- Swings at the end of a robot's wrist and carries the last axis.
- Datum: wrist centre. Tilt axis = y, ±130°; last axis = x.
- The fixed wrist nose sweeps a 51 mm radius. Behind it, at 0° tilt, a fixed neck of up to 27 mm radius runs from x = −48 to −97 and then widens. A fixed flange ends at y = −43.
- Tilt bearing: 42 × 7, outer face at y = −58.
- Drive on y = 62: M6 at x = 78 and 102, z = ±12; 5 mm dowels at x = 76 and 104. Peak 107 N·m.
- Last reducer: bears at x = 118, pilot 72, eight M5 on 82.
- Shaft cartridge along y at x = 80: spigot 30, flange 46 bearing at y = −52, four M3 on 37. Its bevel gear meets the reducer's in oil.
- Belt cover on y = −58: M4 at (x, z) = (−35, 0), (12, ±33), (66, ±29), (109, 0). Idler screw M5 at (42.5, 20.6).
- Payload 16 kg; 200 a year.

The part is a barrel round x with a cheek reaching back to the tilt bearing. Milling it from solid would turn most of a block into chips, so I cast it in A356 in sand, parted at z = 0.

The barrel begins at x = 55, 4 mm clear of the nose's sweep. Its back end tapers, which at ±130° keeps it over 4 mm from the neck. Its outside is 96 mm, which leaves 4.5 mm of metal outside the M5 threads. One core forms the oil room, which is shut by reducer and cartridge.

The cheek lies between y = −44.5 and −58. That keeps 1.5 mm from the fixed flange and leaves about 13 mm for the 7 mm bearing. Cartridge, bearing, cover and idler are all machined from that side, so the belt's two shafts come out parallel.

Torque enters at the opposite pad, straight into the barrel, and the cheek only supports. A plug in the barrel lets oil in.

The model, in CadQuery:

```python
"""Tilt body."""

import math
import cadquery as cq

HAND = 160
PITCH = {3: 0.5, 4: 0.7, 5: 0.8, 6: 1, 8: 1.25, 10: 1.5, 12: 1.75, 14: 2, 16: 2, 20: 2.5}
BEARINGS = {6806: (30, 42, 7)}
LEAD = 0.5
SNUG = 0.02
STOCK = 3
MARK = (5, 7)  # each joint has a reamed hole in both its links; a gauge with two pins enters them only at the joint's zero
R6_CASE_D, R6_LENGTH, R6_FLANGE_TO = 72, 40, 28
R6_BOLTS_PCD, R6_BOLTS_M, R6_BOLTS_N = 82, 5, 8
PLUG = (10, 1)
OIL_PLUGS_AT = (14, 96)
CARTRIDGE_D = 30
CARTRIDGE_SPAN = (22, 58)
# the flange of a cartridge, which is screwed to its casting and sealed by an O-ring on its spigot
SIDE_FLANGE_D, SIDE_FLANGE_START, SIDE_FLANGE_THICK = 46, CARTRIDGE_SPAN[1] - 6, 6
SIDE_BOLTS_PCD, SIDE_BOLTS_M, SIDE_BOLTS_N = 37, 3, 4
SIDE_SHAFT_AT = 80
FLANGE_T = 14
IDLER_AT = (40, 20.6)
IDLER_THROW = 2.5
R6_OUT = HAND - FLANGE_T
BARREL_R = 48
BELT_CHEEK_R = (42, 35)
BELT_CHEEK_FACE = -CARTRIDGE_SPAN[1]
COVER_SCREWS = [(-35, 0), (12, 33), (12, -33), (66, 29), (66, -29), (109, 0)]
STRAP_FACE = 62
STRAP_END = (92, 24)
STRAP_SCREWS, STRAP_DOWELS = [(z, x) for x in (78, 102) for z in (-12, 12)], [(0, 76), (0, 104)]


def round_body(points, plane):
    """The solid of a half section (radius, z) or (radius, z, corner radius) about the normal of a plane."""
    corners = [p[:2] for p in points]
    section = cq.Sketch().polygon(corners + corners[:1])
    for u, v, radius in (p for p in points if len(p) > 2):
        section = section.vertices(cq.selectors.NearestToPointSelector((u, v, 0))).fillet(radius).reset()
    body = cq.Workplane("XZ").placeSketch(section).revolve(360, (0, 0, 0), (0, 1, 0))
    return body.val().moved(plane.location)


def seat(d, depth, plane):
    """A fitted bore with a lead-in."""
    return round_body([(0, -depth), (d / 2, -depth), (d / 2, -LEAD), (d / 2 + LEAD, 0), (0, 0)], plane)


def tapped(m, depth, pitch=None):
    """The cboreHole sizes of a thread from one side, with the tap drill three pitches deeper; under the belt cover most of these drills come out through the cheek."""
    pitch = pitch or PITCH[m]
    return m - pitch, m, depth, depth + 3 * pitch


ALONG_X = cq.Plane.named("YZ")
R6_SEAT = R6_OUT - R6_FLANGE_TO
OIL_PLUG_SUNK = 2  # in the sloping barrel, so that all of its thread bears


def belt_cheek(y):
    """The taut outline round both ends of the cheek."""
    r0, r1 = BELT_CHEEK_R
    angle = math.acos((r0 - r1) / SIDE_SHAFT_AT)
    c, s = math.cos(angle), math.sin(angle)
    return (
        cq.Workplane("XZ", origin=(0, y, 0))
        .moveTo(r0 * c, -r0 * s)
        .threePointArc((-r0, 0), (r0 * c, r0 * s))
        .lineTo(SIDE_SHAFT_AT + r1 * c, r1 * s)
        .threePointArc((SIDE_SHAFT_AT + r1, 0), (SIDE_SHAFT_AT + r1 * c, -r1 * s))
        .close()
    )


def tilt_skin():
    """Parted at z = 0: the barrel of axis 6 and the cheek that carries the wrist belt."""
    face = BELT_CHEEK_FACE - 2
    draft = (
        cq.Workplane("YZ")
        .polyline([(-46.5, -45), (-44.5, 0), (-46.5, 45), (face, 45), (face - 2, 0), (face, -45)])
        .close()
        .extrude(130, both=True)
    )
    barrel = round_body(
        [(0, 55), (19, 56, 6), (43, 78, 14), (BARREL_R, 96, 30), (BARREL_R, R6_SEAT + 2), (0, R6_SEAT + 2)],
        ALONG_X,
    )
    side_boss = cq.Workplane("XZ", origin=(SIDE_SHAFT_AT + 4, -10, 0)).circle(54 / 2).extrude(40)
    strap_boss = (
        cq.Workplane("XY", origin=(STRAP_END[0] - 2, STRAP_FACE + STOCK + 1 - 23, 0))
        .placeSketch(cq.Sketch().rect(50, 46).vertices().fillet(8).reset())
        .extrude(22, taper=3)
        .mirror("XY", union=True)
    )
    return (
        belt_cheek(-40)
        .extrude(30)
        .intersect(draft)
        .union(cq.Workplane(obj=barrel))
        .union(side_boss)
        .union(strap_boss)
    )


def tilt_rooms():
    return round_body(
        [(0, 64), (18, 64, 6), (18, 100, 3), (33, R6_OUT - R6_LENGTH + 2), (33, R6_SEAT + 50), (0, R6_SEAT + 50)],
        ALONG_X,
    )


part = tilt_skin().cut(tilt_rooms())

# the seat of the reducer
part = (
    part.copyWorkplane(cq.Workplane("YZ", origin=(R6_SEAT, 0, 0)))
    .moveTo(0, 0)
    .circle(BARREL_R + 2)
    .cutBlind(8)
    .cut(seat(R6_CASE_D, R6_LENGTH - R6_FLANGE_TO + 1, cq.Plane.named("YZ", (R6_SEAT, 0, 0))))
    .polarArray(R6_BOLTS_PCD / 2, 180 / R6_BOLTS_N, 360, R6_BOLTS_N)
    .cboreHole(*tapped(R6_BOLTS_M, 11.5))
)

# the face of the belt cheek
part = (
    part.copyWorkplane(cq.Workplane("XZ", origin=(0, BELT_CHEEK_FACE, 0)))
    .moveTo(SIDE_SHAFT_AT / 2, 0)
    .circle(180 / 2)
    .cutBlind(8)
    .cut(seat(BEARINGS[6806][1] - SNUG, BEARINGS[6806][2], cq.Plane.named("XZ", (0, BELT_CHEEK_FACE, 0))))
    .pushPoints([(0, 0)])
    .hole(38, 16)
    .pushPoints([(SIDE_SHAFT_AT, 0)])
    .hole(SIDE_FLANGE_D + 1, SIDE_FLANGE_THICK)
    .pushPoints(COVER_SCREWS)
    .cboreHole(*tapped(4, 11.5))
    .pushPoints([(IDLER_AT[0] + IDLER_THROW, IDLER_AT[1])])
    .hole(5, 13)
)

# the cartridge of the side shaft
part = (
    part.cut(seat(CARTRIDGE_D, 44, cq.Plane.named("XZ", (SIDE_SHAFT_AT, -SIDE_FLANGE_START, 0))))
    .copyWorkplane(cq.Workplane("XZ", origin=(SIDE_SHAFT_AT, -SIDE_FLANGE_START, 0)))
    .polarArray(SIDE_BOLTS_PCD / 2, 180 / SIDE_BOLTS_N, 360, SIDE_BOLTS_N)
    .cboreHole(*tapped(SIDE_BOLTS_M, 8.5))
)

# the face of the strap
part = (
    part.copyWorkplane(cq.Workplane("ZX", origin=(0, STRAP_FACE, 0)))
    .moveTo(0, STRAP_END[0] - 2)
    .circle(72 / 2)
    .cutBlind(8)
    .pushPoints(STRAP_SCREWS)
    .cboreHole(*tapped(6, 15.5))
    .pushPoints(STRAP_DOWELS)
    .hole(5 - SNUG, 9)
)

# the oil plug
part = (
    part.copyWorkplane(cq.Workplane("XY", origin=(0, 0, BARREL_R)))
    .pushPoints([(OIL_PLUGS_AT[1], 0)])
    .cboreHole(*tapped(PLUG[0], 10 + OIL_PLUG_SUNK, PLUG[1]))
    .pushPoints([(OIL_PLUGS_AT[1], 0)])
    .hole(6, 33)
)

# the zero mark
part = part.cut(cq.Workplane("XY", origin=(R6_SEAT - 8, 0, -BARREL_R)).circle(MARK[0] / 2).extrude(MARK[1]))

result = part
```
